This is the throat section of a probe's hydrazine motor. It takes hot gas at 13 bar from the chamber and starts its expansion. The motor must give 222 N in vacuum. Reckon with a thrust coefficient of 1.73.

Lengths run from the chamber's end face. The chamber ends in a neck 22 mm outside and 14 mm inside, and is welded on. At 44 mm the exit cone is welded on, with a bore of 47 mm and a 2 mm wall. There the bell opens at 20° to the axis. The gas wall is one arc of 240 mm radius, which must run on into the cone without a step. It leaves the throat at 30°.

The metal glows during a burn. Three pieces a year.

Thrust sets the throat: 222 N / (1.73 x 1.3 MPa) = 98.7 mm², so the bore is 11.2 mm.

I turn the piece from 304 stainless bar. It stands the heat, welds readily to both neighbours, and three a year don't justify a forging. The entry narrows from the chamber's 14 mm to the throat over 4 mm. A 2 mm straight length follows, which can be gauged. From 6 mm on, the wall follows the 240 mm arc to the seam. This side is bored from the wide end, where a stout bar fits.

Outside, I don't copy the bell. A plain cone runs from 22 mm at the neck to 51 mm, then a cylinder 11 mm long ends at the seam. The cone leaves more than 5 mm of metal round the throat, which soaks up heat. The cylinder gives the chuck and the welding fixture something to hold, and its wall thins to 2 mm at the seam to match the cone.

The model, in CadQuery:

```python
"""Nozzle. The throat, and as much of the bell as a boring bar reaches through."""

from math import hypot, sqrt
import cadquery as cq

THROAT_R = 5.6
THROAT_Z, SEAM_Z, NOZZLE_L, EXIT_R, BELL_R, BELL_WALL, BELL_LAND = 6, 44, 94, 36, 240, 2, 11  # a bell of 41 to 1 that opens at 30 degrees and ends at 8

# centre of the bell's arc, on the axis side of the chord from throat to exit
dr, dz = EXIT_R - THROAT_R, NOZZLE_L - THROAT_Z
chord = hypot(dr, dz)
reach = sqrt(BELL_R ** 2 - (chord / 2) ** 2)
BELL_X = (THROAT_R + EXIT_R) / 2 - reach * dz / chord
BELL_Y = (THROAT_Z + NOZZLE_L) / 2 + reach * dr / chord


def bell_radius(z):
    return BELL_X + sqrt(BELL_R ** 2 - (z - BELL_Y) ** 2)


SEAM_R = bell_radius(SEAM_Z)
MID_Z = (THROAT_Z + SEAM_Z) / 2

rim = SEAM_R + BELL_WALL
result = (
    cq.Workplane("XZ")
    .moveTo(THROAT_R, THROAT_Z)
    .threePointArc((bell_radius(MID_Z), MID_Z), (SEAM_R, SEAM_Z))
    .lineTo(rim, SEAM_Z)
    .lineTo(rim, SEAM_Z - BELL_LAND)
    .lineTo(11, THROAT_Z)
    .lineTo(11, 0)
    .lineTo(7, 0)
    .lineTo(THROAT_R, THROAT_Z - 2)
    .close()
    .revolve(360, (0, 0, 0), (0, 1, 0))
)
```
